Layer between motor and gears in a winch servo; 10,000 a year, damp. Millimetres; x from the case's middle, z from its underside.

- Outline 40.5×20.2, z 21.6 to 26; 0.45×0.85 gasket each seam. Recess in the aluminium middle section below: 37.9×17.6 less 2.25 round each screw, 1.15 deep. Centres a cover, 38.16×17.86 inside.
- Motor, x −10.25: face z 20.6, boss 4.8, M1.6 screws at y ±5.5, pinion Ø3.84 to z 25.
- Post above it: Ø1.5, foot z 26.6, top steadied, 45 N sideways at z 31.75. Cup gear, Ø7.3 inside, round it, z 25.2 to 28.8.
- Bush, x −1.25: 4×1.8, foot z 21.7; shaft Ø2 in it, foot z 21.25; wheel Ø15.4, z 23.6 to 24.8.
- Bearing, x 10: 10×3, foot z 20.3, 110 N sideways, 50 N down; wheel Ø17.2 from z 27.2.
- Idler pin: Ø2, (4.28, 3.58), top z 22.5; gear Ø9.5 on it, top z 18.9, 0.2 free above.
- Sensor plate: top z 15.2, sockets Ø3.18 down to z 14.7 for the deck's pillars; 1.6 screws 6.8 from x 10 at 68° and 248°.
- Case screws: Ø2, (±17.7, ±7.5).

Nearly every axis in the servo starts here, so one ABS injection moulding carries a seat for each and their spacing comes from one tool.

The post has to stand directly above the motor pinion. A hood 6.7 mm across covers the pinion, with a window on the side where the wheel meshes, and carries the post in a 2 mm deep seat. It clears the cup gear by 0.3 mm all round.

Bearing and bush sit in bosses with 1.2 mm walls and 0.05 mm of grip. Beside the idler pin's hole the bearing's wall thins to 0.8 mm. The small pins get only 0.02 mm, because more would craze their bosses.

Below, a 1 mm spigot enters the recess with 0.1 mm of play. Above, lips with 0.03 mm of play centre the cover. They are 1.5 mm high, but 0.9 mm beside the output wheel, which passes 0.3 mm over them. Both seams have a gasket groove 0.7 mm wide and 0.6 mm deep. Two pillars reach down to the sensor plate.

The part in CadQuery (millimetres):

```python
"""Deck."""

import math
import cadquery as cq


class Gear:
    def __init__(self, m, z, shift):
        self.m, self.z, self.shift = m, z, shift


CASE_L, CASE_W, CASE_R = 40.5, 20.2, 1.7
METAL_TOP = 21.6
DECK_TOP = 26.0
FINE_DRAFT = 0.6
WALL = 1.2
LEAD_IN = 0.3  # on the spigot and the lips
RIM, SPIGOT_PLAY = 1.3, 0.1  # width of the aluminium's sealing faces, and the play of what enters it
LIP_OUT = 1.2
LIP_IN = 2.3
LIP_H = 1.5
LOW_LIP_H = 0.9
SEAL_LAND = 0.5
SEAL_DEPTH = 0.6
SCREW_X = 17.7
SCREW_Y = 7.5
SCREW_HOLE = 2.15
SCREWS = [(i * SCREW_X, j * SCREW_Y) for i in (-1, 1) for j in (-1, 1)]
OUT_X, CENTRE_X, MOTOR_X = 10.0, -1.25, -10.25
RECESS_R = 1.3
LUG_R = 2.2
SPIGOT_H, DECK_FLOOR = 1.0, 22.4
DECK_UNDER = METAL_TOP - SPIGOT_H
HOOD_R, HOOD_CEILING, HOOD_TOP, POST_FOOT, POST_BOSS_TOP, PIN_BOSS_D = 3.35, 25.3, 26.3, 26.6, 28.6, 4.0
WHEEL_1 = Gear(0.3, 50, -0.4)
WHEEL_4 = Gear(0.5, 33, -0.3)
SENSE_PINION, SENSE_WHEEL = Gear(0.3, 15, 0.2), Gear(0.3, 30, -0.2)
IDLER_Z = (15.3, 17.5, 18.9)
END_PLAY = 0.2
CENTRE_FOOT = 21.25
CENTRE_RELIEF = 2.4
BUSH_D = 4.0
BUSH_L = 1.8
BUSH_FOOT = 21.7
PIN_D = 1.5
IDLER_PIN_D = 2.0
IDLER_PIN_TOP = 22.5
SEAT_GRIP = 0.05
PIN_GRIP = 0.02  # no more, or the small pins craze their bosses; each is also steadied and shut in at its other end
BEARING_OD = 10
BEARING_W = 3
RING_SPLIT = 7.1
LOWER_BEARING = 20.3
MOTOR_BOSS_D = 4.8
MOTOR_SCREW_Y = 5.5
IDLER_ANGLE, SENSOR_ANGLE, SENSOR_SCREW_R = 148, 68, 6.8
CARRIER_SEAT = 14.7
SENSOR_BOSS_D = 3.1
HALF_L, HALF_W = CASE_L / 2, CASE_W / 2


def polar(r, degrees, x=0.0):
    return x + r * math.cos(math.radians(degrees)), r * math.sin(math.radians(degrees))


def level(z):
    return cq.Workplane("XY", origin=(0, 0, z))


def cone(r1, r2, x, y, bottom, top):
    return cq.Workplane(obj=cq.Solid.makeCone(r1, r2, top - bottom, cq.Vector(x, y, bottom)))


def tip_d(gear):
    return gear.m * (gear.z + 2 + 2 * gear.shift)


IDLER_AT = polar(SENSE_PINION.m * (SENSE_PINION.z + SENSE_WHEEL.z) / 2, IDLER_ANGLE, OUT_X)
SENSOR_SCREWS = [polar(r, SENSOR_ANGLE, OUT_X) for r in (SENSOR_SCREW_R, -SENSOR_SCREW_R)]
MOTOR_SCREWS = [(MOTOR_X, y) for y in (-MOTOR_SCREW_Y, MOTOR_SCREW_Y)]


def case_plan(inset=0.0):
    return (
        cq.Sketch()
        .rect(CASE_L - 2 * inset, CASE_W - 2 * inset)
        .vertices()
        .fillet(max(CASE_R - inset, 0.4))
        .reset()
    )


def room_plan(inset, boss_r, blend):
    """The inside of a layer: its plan less the wall and the four screw bosses."""
    return (
        cq.Sketch()
        .rect(2 * (HALF_L - inset), 2 * (HALF_W - inset))
        .rarray(2 * (SCREW_X - boss_r + 6), 2 * (SCREW_Y - boss_r + 6), 2, 2)
        .rect(12, 12, mode="s")
        .reset()
        .vertices("not(<X or >X or <Y or >Y)")
        .fillet(boss_r)
        .reset()
        .vertices("<X or >X or <Y or >Y")
        .fillet(blend)
        .reset()
    )


def recess_plan(play=0.0):
    """The recess in each end of the middle section; with play, the spigot that enters it."""
    plan = (
        cq.Sketch()
        .rect(CASE_L - 2 * (RIM + RECESS_R), CASE_W - 2 * (RIM + RECESS_R))
        .push(SCREWS)
        .circle(LUG_R + 0.05 + RECESS_R, mode="s")
        .reset()
    )
    outline = plan.faces().val().outerWire()
    return cq.Sketch().face(outline.offset2D(RECESS_R - play)[0])


def seal_groove():
    """Lies in the plastic face of a seam, with a wall on each side."""
    return case_plan(SEAL_LAND).face(case_plan(LIP_OUT), mode="s")


def spigot(root, tip):
    """What enters the middle section's recess, from the height of the seam to that of its chamfered tip."""
    return (
        level(root)
        .placeSketch(recess_plan(SPIGOT_PLAY))
        .extrude(tip - root)
        .faces("<Z")
        .edges()
        .chamfer(LEAD_IN)
    )


def hood():
    """The housing over the motor pinion that carries the post."""
    return cone(HOOD_R, HOOD_R - 0.06, MOTOR_X, 0, DECK_FLOOR, HOOD_TOP)


def hood_room():
    """The motor's pilot, the room for its pinion, and the window through which the first wheel reaches it."""
    wheel_r = tip_d(WHEEL_1) / 2
    return (
        level(DECK_UNDER)
        .center(MOTOR_X, 0)
        .circle(HOOD_R)
        .extrude(DECK_FLOOR - DECK_UNDER)
        .union(hood())
        .intersect(cone(wheel_r + 0.4, wheel_r + 0.3, CENTRE_X, 0, DECK_UNDER, HOOD_CEILING))
        .union(cone(MOTOR_BOSS_D / 2 + 0.04, MOTOR_BOSS_D / 2 - 0.02, MOTOR_X, 0, DECK_UNDER, HOOD_CEILING))
    )


def deck_lips(height):
    """Lips along the sides, clear of the screw bosses and the first wheel, with a lead-in for the cover."""
    return (
        level(DECK_TOP)
        .placeSketch(case_plan(LIP_OUT))
        .extrude(height, taper=FINE_DRAFT)
        .faces(">Z")
        .edges()
        .chamfer(LEAD_IN)
        .cut(level(DECK_TOP).rect(CASE_L - 2 * LIP_IN, CASE_W - 2 * LIP_IN).extrude(height))
        .cut(level(DECK_TOP).rarray(CASE_L, CASE_W, 2, 2).rect(11, 11).extrude(height))
        .cut(level(DECK_TOP).center(CENTRE_X, 0).rect(5, CASE_W).extrude(height))
    )


def deck_room():
    """The room inside the deck, narrowing towards its floor."""
    depth = DECK_TOP - DECK_FLOOR
    lean = depth * math.tan(math.radians(FINE_DRAFT))
    floor = room_plan(LIP_IN + lean, 2.1 + lean, 0.2 - lean)
    return (
        level(DECK_TOP)
        .placeSketch(room_plan(LIP_IN, 2.1, 0.2), floor.moved(cq.Location(cq.Vector(0, 0, -depth))))
        .loft(ruled=True)
    )


def deck_upper():
    """The deck from its lower seam up, before the through holes."""
    step = OUT_X - tip_d(WHEEL_4) / 4  # the lips are lower where the output wheel passes over them
    low_side = cq.Workplane("XY", origin=(step, 0, DECK_TOP)).box(
        CASE_L, CASE_W, 2 * LIP_H, centered=(False, True, False)
    )
    wheel_r = tip_d(WHEEL_1) / 2
    return (
        level(METAL_TOP)
        .placeSketch(case_plan())
        .extrude(DECK_TOP - METAL_TOP, taper=FINE_DRAFT)
        .union(deck_lips(LIP_H).cut(low_side))
        .union(deck_lips(LOW_LIP_H).intersect(low_side))
        .cut(deck_room())
        # running room for the first wheel
        .cut(cone(wheel_r + 0.3, wheel_r + 0.35, CENTRE_X, 0, DECK_FLOOR, DECK_TOP))
        .cut(level(DECK_TOP).placeSketch(seal_groove()).extrude(-SEAL_DEPTH))
        .union(hood())
        .union(level(HOOD_TOP).center(MOTOR_X, 0).circle(PIN_BOSS_D / 2).extrude(POST_BOSS_TOP - HOOD_TOP))
        .union(
            level(DECK_FLOOR)
            .center(CENTRE_X, 0)
            .circle(BUSH_D / 2 + WALL)
            .extrude(BUSH_FOOT + BUSH_L - 0.15 - DECK_FLOOR)
        )
        .union(
            level(DECK_FLOOR)
            .center(OUT_X, 0)
            .circle(BEARING_OD / 2 + WALL)
            .extrude(LOWER_BEARING + BEARING_W - DECK_FLOOR)
        )
        .union(
            level(DECK_FLOOR)
            .center(*IDLER_AT)
            .circle(PIN_BOSS_D / 2)
            .extrude(LOWER_BEARING + BEARING_W - DECK_FLOOR)
        )
    )


def seat(x, y, d, mouth, floor, lead_in=0.2, draft=0.0):
    """A cored hole with a lead-in, from the height of its mouth to that of its floor; d is its size half way."""
    step, lean = math.copysign(lead_in, floor - mouth), abs(floor - mouth) / 2 * math.tan(math.radians(draft))
    return (
        cq.Workplane("XZ")
        .polyline([
            (0, mouth),
            (d / 2 + lean + lead_in, mouth),
            (d / 2 + lean, mouth + step),
            (d / 2 - lean, floor),
            (0, floor),
        ])
        .close()
        .revolve(360, (0, 0, 0), (0, 1, 0))
        .translate((x, y, 0))
    )


def deck_seats():
    """Press seats of post, bush and lower bearing, and the pocket for the centre shaft's end, open to the top"""
    return [
        seat(MOTOR_X, 0, PIN_D - PIN_GRIP, POST_BOSS_TOP, POST_FOOT),
        seat(CENTRE_X, 0, BUSH_D - SEAT_GRIP, BUSH_FOOT + BUSH_L - 0.15, BUSH_FOOT),
        seat(CENTRE_X, 0, CENTRE_RELIEF, BUSH_FOOT, CENTRE_FOOT, 0.1),
        seat(OUT_X, 0, BEARING_OD - SEAT_GRIP, LOWER_BEARING + BEARING_W, LOWER_BEARING, 0.3),
    ]


deck = (
    deck_upper()
    .union(spigot(METAL_TOP, DECK_UNDER))
    .cut(level(METAL_TOP).placeSketch(seal_groove()).extrude(SEAL_DEPTH))
    .union(
        level(DECK_UNDER)
        .center(OUT_X, 0)
        .circle(BEARING_OD / 2 + WALL)
        .extrude(-(DECK_UNDER - LOWER_BEARING + 1))
    )
    .union(
        level(DECK_UNDER)
        .center(*IDLER_AT)
        .circle(PIN_BOSS_D / 2)
        .extrude(-(DECK_UNDER - IDLER_Z[2] - END_PLAY))
    )
)
for x, y in SENSOR_SCREWS:
    deck = deck.union(cone(SENSOR_BOSS_D / 2, SENSOR_BOSS_D / 2 + 0.1, x, y, CARRIER_SEAT, DECK_UNDER))

holes = [hood_room(), *deck_seats(), seat(*IDLER_AT, IDLER_PIN_D - PIN_GRIP, IDLER_Z[2] + END_PLAY, IDLER_PIN_TOP)]
holes += [seat(x, y, 1.3, CARRIER_SEAT, DECK_UNDER - 0.6, draft=FINE_DRAFT) for x, y in SENSOR_SCREWS]
holes += [seat(x, y, SCREW_HOLE, METAL_TOP, DECK_TOP, 0.1, FINE_DRAFT) for x, y in SCREWS]
for hole in holes:
    deck = deck.cut(hole)

result = (
    deck
    .cut(level(LOWER_BEARING).center(OUT_X, 0).circle(RING_SPLIT / 2 + 0.65).extrude(-3))
    .cut(level(DECK_UNDER).pushPoints(MOTOR_SCREWS).circle(0.9).extrude(DECK_FLOOR - DECK_UNDER))
)
```
